This arm swings the moving contact of a 40 A breaker, 2,000,000 a year, beside arcs and a hot bimetal. Its axis, a loose 2 mm pin, is the datum; angles apply with the contacts open, heights count from the case's outside. It closes by turning 30° clockwise. It must hold a 2 mm pin, spanning heights 2 to 16, at radius 9.3, 180°. A pawl on that pin, at height 12 to 14, brings 19 N and needs a stop at (−10.8, −4.3). The contact lies on both pins from height 8.25. Round the axis a 4.8 case boss rises from the wall at 1.5 to 4.4. A case block at 83°, radius 8.3 to 10.8, up to height 6.5, ends the opening swing. A trip lever and a spring leg bear on the carrier at radius 6.5, 102°, between heights 10 and 14. A braid, welded under the contact down to height 6.65 from 27° to 79°, leaves between 20° and 65°. Arcs burn towards 0°.

Heat from arc and bimetal decides for PEI, injection-moulded round the steel pawl pin so that this joint has no play.

The 19 N acts at height 13, well above the arm, and tries to tilt it. The bore is only 3.65 long and with 0.15 of play would allow about 2.4°. A skirt round the case boss lengthens the guide to 6.45 and roughly halves that.

The arm is a 2 mm plate. Its hubs end at 8.15, 0.1 under the contact. One post, 2.4 across with a coned tip, serves both trip lever and spring leg; a 2 mm peg stops the pawl.

A finger from 65° to 83° meets the case block. Finger and skirt are sunk 0.7 below the plate's top where the braid is welded, and the plate is left open between 20° and 65°. A raised rim from −20° to 20° screens the hub from the arc.

The part in FreeCAD (millimetres):

```python
"""Carrier."""

import FreeCAD as App
import Part
from FreeCAD import Vector
from math import asin, atan2, cos, degrees, radians, sin, sqrt, tan

WIDTH = 18
WALL = 1.5
DRAFT = 0.5
PLAY = 0.2
MID = WIDTH / 2
PIN_D = 2
LEAD_IN = 0.6
BORE = PIN_D + 0.15
BOSS_D = 4.8
POST_D = 2.4
PEG_D = 2


def polar(radius, angle):
    return Vector(radius * cos(radians(angle)), radius * sin(radians(angle)), 0)


def bearing(vector):
    return degrees(atan2(vector.y, vector.x))


CENTRE = Vector(0, 0, 0)
UP = Vector(0, 0, 1)
PAWL = Vector(-9.3, 0, 0)
PAWL_EYE = polar(3.5, -69)
CARRIER_POST = polar(6.5, 102)
PAWL_REST = PAWL + PAWL_EYE + polar(2.9, -159)
SHIELD = (-20, 20)
CARRIER_R, STOP_R, STOP_FINGER = 10.5, 8.3, (65, 83)  # the braid leaves the carrier between its shield and this finger
CARRIER_Z = (4.5, 6.5)
FINGER_Z = (3.8, 5.8)
LATCH_Z = (12, 14)
ARM_T = 1.5
ARM_Z = MID - ARM_T / 2


def arc(centre, radius, start, end):
    """An arc, counterclockwise between two bearings."""
    return Part.ArcOfCircle(Part.Circle(centre, UP, radius), radians(start), radians(end)).toShape()


def line(start, end):
    return Part.LineSegment(start, end).toShape()


def bar(start, end, width):
    angle = bearing(end - start)
    side = polar(width / 2, angle + 90)
    return [
        arc(end, width / 2, angle - 90, angle + 90),
        line(end + side, start + side),
        arc(start, width / 2, angle + 90, angle + 270),
        line(start - side, end - side),
    ]


def sector(inner, outer, start, end):
    return [
        arc(CENTRE, outer, start, end),
        line(polar(outer, end), polar(inner, end)),
        arc(CENTRE, inner, start, end),
        line(polar(inner, start), polar(outer, start)),
    ]


def plate(edges, bottom, top):
    """An outline, its edges in order, extruded from one height to another."""
    face = Part.Face(Part.Wire(edges))
    return face.translated(Vector(0, 0, bottom)).extrude(Vector(0, 0, top - bottom))


def prism(centre, diameter, root, tip, taper=DRAFT):
    """A disc extruded from one height to another, narrowing by the draft."""
    height = abs(tip - root)
    radius = diameter / 2
    return Part.makeCone(radius, radius - height * tan(radians(taper)), height,
                         centre + Vector(0, 0, root), Vector(0, 0, tip - root))


def cone(centre, diameter, root, tip):
    """A lead-in of 45 degrees."""
    return prism(centre, diameter, root, tip, 45)


(low, top), skirt_d, web = CARRIER_Z, 7.2, STOP_R - 0.5
skirt_r, root_r = skirt_d / 2, 0.6
post_angle, pawl_angle = bearing(CARRIER_POST), bearing(PAWL)

# each arm: bearings of its two sides, half width, then centre, radius and bearings of its end
arms = [
    (SHIELD[0], SHIELD[1], 0, CENTRE, CARRIER_R, SHIELD[0], SHIELD[1]),
    (post_angle, post_angle, 1.5, CARRIER_POST, 1.5, post_angle - 90, post_angle + 90),
    (pawl_angle, pawl_angle, 2.5, PAWL, 2.5, pawl_angle - 90, pawl_angle + 90),
]
outline, bounds = [], []
for right, left, half, centre, radius, start, end in arms:
    reach = skirt_r + root_r
    turn = degrees(asin((half + root_r) / reach))
    along = sqrt(reach ** 2 - (half + root_r) ** 2)
    if bounds:
        outline.append(arc(CENTRE, skirt_r, bounds[-1], right - turn))
    outline += [
        arc(polar(reach, right - turn), root_r, right + 90, right + 180 - turn),  # roots of the arms
        line(polar(along, right) + polar(half, right - 90), centre + polar(radius, start)),
        arc(centre, radius, start, end),
        line(centre + polar(radius, end), polar(along, left) + polar(half, left + 90)),
        arc(polar(reach, left + turn), root_r, left + turn - 180, left - 90),
    ]
    bounds += [right - turn, left + turn]
outline.append(arc(CENTRE, skirt_r, bounds[-1], bounds[0] + 360))
part = plate(outline, low, top)
part = part.fuse(plate(bar(PAWL, PAWL_REST, POST_D), low, top)).removeSplitter()

# stop finger and its web, sunk under the braid's weld
start, end = STOP_FINGER
corner_r = STOP_R - web
turn = degrees(asin(corner_r / STOP_R))
finger = [
    arc(CENTRE, CARRIER_R, start, end),
    line(polar(CARRIER_R, end), polar(sqrt(STOP_R ** 2 - corner_r ** 2), end)),
    arc(polar(STOP_R, end + turn), corner_r, end + turn - 180, end - 90),
    arc(CENTRE, web, end + turn, post_angle),
    line(polar(web, post_angle), polar(3, post_angle)),
    arc(CENTRE, 3, start, post_angle),
    line(polar(3, start), polar(CARRIER_R, start)),
]
part = part.fuse(plate(finger, *FINGER_Z)).removeSplitter()
part = part.cut(plate(sector(2.4, 4, SHIELD[1], STOP_FINGER[0]), FINGER_Z[1], top))  # the skirt is sunk likewise

# hubs and arc shield
hub_top = ARM_Z - 0.1
hubs = [prism(centre, 4.6, top, hub_top) for centre in (CENTRE, PAWL)]
ring = prism(CENTRE, 2 * CARRIER_R, top, hub_top).cut(prism(CENTRE, 2 * 9, top, hub_top, -DRAFT))
ring = ring.rotated(CENTRE, UP, 180)  # seams away from the shield
height = hub_top - top
narrowing = height * tan(radians(DRAFT))
corners = [point + Vector(0, 0, top) for point in (CENTRE, polar(12, SHIELD[0]), polar(12, SHIELD[1]))]
wedge = Part.Face(Part.makePolygon(corners + corners[:1]))
wedge = wedge.extrude(Vector(narrowing / sin(radians(SHIELD[1])), 0, height))  # leans outwards, which drafts both ends
shield = ring.common(wedge)

# runs on the base's boss and keeps the carrier square
skirt = prism(CENTRE, skirt_d, low, WALL + PLAY).cut(prism(CENTRE, BOSS_D + 0.1, low, WALL + PLAY, -DRAFT))

post = prism(CARRIER_POST, POST_D, top, LATCH_Z[1] - LEAD_IN)
peg = prism(PAWL_REST, PEG_D, top, LATCH_Z[1] - 0.5)
lead_in = cone(CARRIER_POST, POST_D - 0.14, LATCH_Z[1] - LEAD_IN, LATCH_Z[1])
for piece in hubs + [shield, skirt, post, peg, lead_in]:
    part = part.fuse(piece)
part = part.removeSplitter()

part = part.cut(Part.makeCylinder(BORE / 2, MID - low, Vector(0, 0, low)))
part = part.cut(Part.makeCylinder(PIN_D / 2, MID - low, PAWL + Vector(0, 0, low)))  # the pawl pin is moulded in

result = part.removeSplitter()
Part.show(result)
```
